The arm of a wing servo turns its shaft's torque into the pull of a pushrod. Heights in mm run from the shaft's end face.

- Shaft: 15 straight-sided teeth, ø3.9 at the tips, ø3.3 at the roots, 0.2 wide at the tip and 0.5 at the root, reaching 3.0 down.
- Centre screw: M2 x 5, head ø4 and 1.6 high; it needs at least 3.5 in the shaft.
- The servo's case rises to 3.2 below the end face.
- Room above: 5.8, screw head included.
- Pushrod: 1 mm wire, at 8, 11 or 14 from the axis.
- Stall: 0.314 N m, or 22 N at 14, in both directions; no play on the shaft.
- The user must be able to change it. Outdoors.
- 50,000 a year.

Play on the shaft would show directly at the control surface. The socket's grooves are therefore 0.02 mm narrower than the teeth and grip them by their flanks, with room left at tip and root. Glass-filled nylon, PA6-GF30, yields enough for that fit and is stiff enough for the arm.

The socket is 2.8 mm deep, which leaves 0.4 mm to the case. Its floor is 1.2 mm thick, so the M2 x 5 screw reaches 3.8 mm into the shaft. A small cone at the mouth helps the teeth to start.

The arm is 2.0 mm thick and tapers from the 7.2 mm hub to a 3.8 mm tip, as the bending moment falls. At the hub's edge 22 N x 10.4 mm gives about 17 MPa. Three 1.2 mm holes take the wire at 8, 11 and 14 mm. The mould parts under the arm, and a core forms the socket.

The model, in CadQuery:

```python
"""Horn."""

import math
import cadquery as cq

EDGE_R = 0.3
SPLINE_TEETH, SPLINE_D, SPLINE_ROOT_D, SPLINE_TIP_W, SPLINE_ROOT_W = 15, 3.9, 3.3, 0.2, 0.5  # RC micro servo spline, 15 teeth on 3.9
SPLINE_GRIP = 0.02
SPLINE_ROOM = 0.03
HORN_HUB_D, HORN_SOCKET_L, HORN_FLOOR, HORN_ARM_T, HORN_TIP_D = 7.2, 2.8, 1.2, 2.0, 3.8
HORN_HOLES, HORN_HOLE_D, HORN_SCREW_HOLE_D = (8, 11, 14), 1.2, 2.2


def level(z):
    return cq.Workplane("XY", origin=(0, 0, z))


def spline(length, grip=0.0, play=0.0):
    """The output's serration; with grip on the flanks and play at tip and root, the horn's socket."""
    root_r, tip_r = SPLINE_ROOT_D / 2, SPLINE_D / 2
    half = lambda r: (SPLINE_ROOT_W + (SPLINE_TIP_W - SPLINE_ROOT_W) * (r - root_r) / (tip_r - root_r) - grip) / 2
    flank = [(r, half(r)) for r in (root_r - SPLINE_ROOM, tip_r + 2 * SPLINE_ROOM)]
    tooth = level(-length).polyline([(r, -y) for r, y in flank] + flank[::-1]).close().extrude(length)
    body = level(-length).circle(root_r + play).extrude(length)
    for i in range(SPLINE_TEETH):
        body = body.union(tooth.rotate((0, 0, 0), (0, 0, 1), i * 360 / SPLINE_TEETH))
    return body.intersect(level(-length).circle(tip_r + play).extrude(length))


def make_horn():
    """The floor of its socket lies on z = 0."""
    arm_z = HORN_FLOOR - HORN_ARM_T
    tangent = math.asin((HORN_HUB_D - HORN_TIP_D) / 2 / HORN_HOLES[-1])
    hub, tip = ((d / 2 * math.sin(tangent), d / 2 * math.cos(tangent)) for d in (HORN_HUB_D, HORN_TIP_D))
    horn = (
        level(arm_z)
        .moveTo(hub[0], -hub[1])
        .lineTo(HORN_HOLES[-1] + tip[0], -tip[1])
        .threePointArc((HORN_HOLES[-1] + HORN_TIP_D / 2, 0), (HORN_HOLES[-1] + tip[0], tip[1]))
        .lineTo(hub[0], hub[1])
        .threePointArc((-HORN_HUB_D / 2, 0), (hub[0], -hub[1]))
        .close()
        .extrude(HORN_ARM_T, taper=1)
        .faces(">Z")
        .edges()
        .fillet(EDGE_R)
    )
    skirt_l = HORN_SOCKET_L + arm_z
    skirt = cq.Solid.makeCone(
        HORN_HUB_D / 2,
        HORN_HUB_D / 2 - skirt_l * math.tan(math.radians(1)),
        skirt_l,
        pnt=cq.Vector(0, 0, arm_z),
        dir=cq.Vector(0, 0, -1),
    )
    lead_in = cq.Solid.makeCone(SPLINE_D / 2 + 0.1, SPLINE_D / 2 - 0.5, 0.4, pnt=cq.Vector(0, 0, -HORN_SOCKET_L))
    return (
        horn.union(cq.Workplane(obj=skirt))
        .cut(spline(HORN_SOCKET_L, SPLINE_GRIP, SPLINE_ROOM))
        .cut(cq.Workplane(obj=lead_in))
        .faces(">Z")
        .workplane(origin=(0, 0, 0))
        .pushPoints([(0, 0)])
        .hole(HORN_SCREW_HOLE_D)
        .faces(">Z")
        .workplane(origin=(0, 0, 0))
        .pushPoints([(x, 0) for x in HORN_HOLES])
        .hole(HORN_HOLE_D)
    )


result = make_horn()
```
